The fan of a window cleaning robot blows out damp air, which must leave through the floor without reaching the circuit boards around it. Datum: fan axis, heights from the glass; mm.

- Fan carrier: Ø94, top of its rim at z 39 all round, with an outlet toward -x, 30.8 wide between its cheeks and 35.4 over them; four 2.9 screws at (±38, ±38) clamp the stack.
- Motor: Ø38, standing up to z 51.3; its socket on top must stay reachable.
- Floor: z 16, with two slots centred at x -76.5 and -84.5, each 6.5 wide, y -41.5 to -14. A kerb on it, 2 high and 1.2 thick, stands inside the duct's foot with 0.1 of play.
- A rib at x -48 stands up to z 32.4 and, with the carrier's cheeks above it, closes the fan's side of the drop.
- A drive motor lies over the slots, its underside at z 26.8.
- Leads pass above z 50.
- No section under 200 mm².
- A foam sheet 3 thick is to be glued inside against noise.
- 200,000 a year.

The air has to turn down, then pass under a motor, so the duct has three parts in one moulding: a hood over the fan, a chute and a low tunnel. ABS with 1.6 mm walls is enough, as the pressure inside is small.

The hood reaches z 49, under the leads. A hole of 38.6 lets the fan motor stand through, so its socket stays outside. Alone, the hole leaves 0.3 open all round the motor: 36 mm², a seventh of the duct's narrowest section, through which damp air would blow toward the boards. So a ring of closed-cell foam, 37 inside, 44 outside and 2 thick, is glued under the roof round the hole: it grips the motor and shuts the gap, and passes the heads of the motor's screws by 0.4. Four ears, 2 thick, lie under the screws that clamp the fan.

The chute is 17.5 x 65 outside and drops to the floor. Its roof has room for the foam. The tunnel's top is at 26.3, which leaves 0.5 under the drive motor. Inside it is 8.7 high and 31.3 wide, 272 mm², of which the kerb leaves 267. The narrowest place is the mouth from hood to chute, over the carrier's rim: 8.4 high and 30.7 wide, 258 mm².

The chute is open toward the fan, where rib and cheeks close it. That lets one core rise through hood, chute and tunnel without a slide. The opening widens toward its foot by 3 degrees a side, because core and cavity shut on each other there.

The model, in build123d:

```python
"""Exhaust duct. Leads the damp air from the fan down to the floor and out under the body, apart from the boards and the battery."""

from math import radians, tan
from build123d import *

WALL = 2
THIN = 1.6  # wall of the small mouldings
DRAFT = 0.6
SHUT_OFF = 3  # lean of the edges at which the halves of a mould shut on each other
ROOT = 0.8  # radius at the roots of walls, ribs and bosses
BIG = dict(boss=6.2, pilot=2.4, clear=3.2, room=6.2)
FLOOR = 14
DECK = FLOOR + WALL
FAN_D = 94
DUCT_Z = 39
DUCT_TOP = 49
FAN_EAR = (38, 38)
FAN_MOTOR_D = 38
SPOUT_W = 34
CHUTE_X, CHUTE_Y, CHUTE_R = (-66.5, -49), (-45, 20), 1.4  # the exhaust falls through it to the floor
TUNNEL_X, TUNNEL_Y, TUNNEL_TOP = -91, -10.5, 26.3  # and passes under the left motor
ADD = Mode.ADD
CUT = Mode.SUBTRACT
CENTRE = [(0, 0)]


def lean(height, draft=DRAFT):
    return abs(height) * tan(radians(draft))


def four(x, y):
    return [(x, y), (-x, y), (x, -y), (-x, -y)]


def field(x0, x1, y0, y1, r=0):
    with BuildSketch() as outline:
        with Locations(((x0 + x1) / 2, (y0 + y1) / 2)):
            RectangleRounded(abs(x1 - x0), abs(y1 - y0), r) if r else Rectangle(abs(x1 - x0), abs(y1 - y0))
    return outline.sketch


def discs(d, points=CENTRE):
    with BuildSketch() as outline:
        with Locations(*points):
            Circle(d / 2)
    return outline.sketch


def link(a, b, width):
    """A bar with round ends about the points a and b."""
    with BuildSketch() as outline:
        SlotCenterPoint(((a[0] + b[0]) / 2, (a[1] + b[1]) / 2), b, width)
    return outline.sketch


def drafted(outline, z0, z1, mode=ADD, draft=DRAFT, on=Plane.XY):
    """Extrudes an outline from z0, where it has its size, to z1, narrowing by the draft."""
    solids = []
    for face in outline.faces():
        solid = extrude(face if face.normal_at().Z > 0 else -face, abs(z1 - z0), taper=draft, mode=Mode.PRIVATE).solid()
        solids.append(on.offset(z0) * (solid if z1 > z0 else solid.mirror(Plane.XY)))
    add(solids, mode=mode)


def slab(outline, z0, z1, mode=ADD, on=Plane.XY):
    drafted(outline, min(z0, z1), max(z0, z1), mode, 0, on)


def posts(points, z0, z1, d, mode=ADD, draft=DRAFT, on=Plane.XY):
    """Round posts or cored holes, d across at their end z1 and wider at z0 by the draft."""
    h = abs(z1 - z0)
    seats = [Plane(on.from_local_coords((x, y, z0)), z_dir=on.z_dir if z1 > z0 else -on.z_dir) for x, y in points]
    add([Solid.make_cone(d / 2 + lean(h, draft), d / 2, h, s) if draft else Solid.make_cylinder(d / 2, h, s) for s in seats], mode=mode)


def holes(points, z0, z1, d, on=Plane.XY):
    posts(points, z0, z1, d, CUT, 0, on)


def roots(builder, z, way=1):
    """The inside corners in which walls, ribs and bosses stand on a floor at z (way 1) or hang from it (way -1)."""
    levels = [(face, way * (face.center(CenterOf.BOUNDING_BOX).Z - z)) for face in builder.faces()]
    floor = {edge for face, level in levels if abs(level) < 0.001 and face.geom_type == GeomType.PLANE for edge in face.edges()}
    return ShapeList(edge for face, level in levels if level > 0.001 for edge in face.edges() if edge in floor)


def chute_outline(inset=0, r=0):
    return field(CHUTE_X[0] + inset, CHUTE_X[1] - inset, CHUTE_Y[0] + inset, CHUTE_Y[1] - inset, r)


def tunnel_outline(inset=0, r=0):
    return field(TUNNEL_X + inset, CHUTE_X[0] + 6, CHUTE_Y[0] + inset, TUNNEL_Y - inset, r)


def fan_ear_bars(grow=0):
    return Sketch([link(at, (0.8 * at[0], 0.8 * at[1]), 7.4 + 2 * grow).face() for at in four(*FAN_EAR)])


def fan_ears():
    return fan_ear_bars() - discs(FAN_D - 2)


def duct_outline():
    return discs(FAN_D) + field(CHUTE_X[1] - 1, 0, -SPOUT_W / 2, SPOUT_W / 2)


def under_spout(mode):
    """The chute is open toward the fan, wider at its foot. A rib of the chassis and the carrier's cheeks shut that opening."""
    half = SPOUT_W / 2 + lean(DUCT_Z - DECK, SHUT_OFF)
    drafted(field(CHUTE_X[1] - 4, -30, -half, half), DECK, DUCT_Z, mode, SHUT_OFF)


roof, spout = DUCT_TOP - THIN, SPOUT_W / 2 - THIN + lean(DUCT_Z - DECK)
with BuildPart() as duct:
    drafted(duct_outline(), DUCT_Z, DUCT_TOP)
    slab(fan_ears(), DUCT_Z, DUCT_Z + WALL)
    drafted(chute_outline(), DECK, DUCT_TOP)
    drafted(tunnel_outline(), DECK, TUNNEL_TOP)
    drafted(discs(FAN_D - 2 * THIN), DUCT_Z, roof, CUT)
    drafted(chute_outline(THIN) + field(CHUTE_X[1] - 4, -30, -spout, spout), DECK, roof, CUT)
    drafted(tunnel_outline(THIN), DECK, TUNNEL_TOP - THIN, CUT)
    corners = [(v.X, v.Y, DECK) for v in chute_outline(THIN).vertices() + tunnel_outline(THIN).vertices()]
    uprights = duct.edges().filter_by(lambda edge: abs(edge.tangent_at().Z) > 0.9)
    fillet(uprights.filter_by(lambda edge: min(map(edge.distance_to, corners)) < 0.01), CHUTE_R)
    fillet(roots(duct, roof, -1), ROOT)
    fillet(roots(duct, TUNNEL_TOP - THIN, -1), ROOT)
    under_spout(CUT)
    holes(CENTRE, DUCT_Z, DUCT_TOP, FAN_MOTOR_D + 0.6)  # a foam ring, glued under the roof, shuts the gap round the motor
    holes(four(*FAN_EAR), DUCT_Z, DUCT_TOP, BIG["clear"])

result = duct.part
```
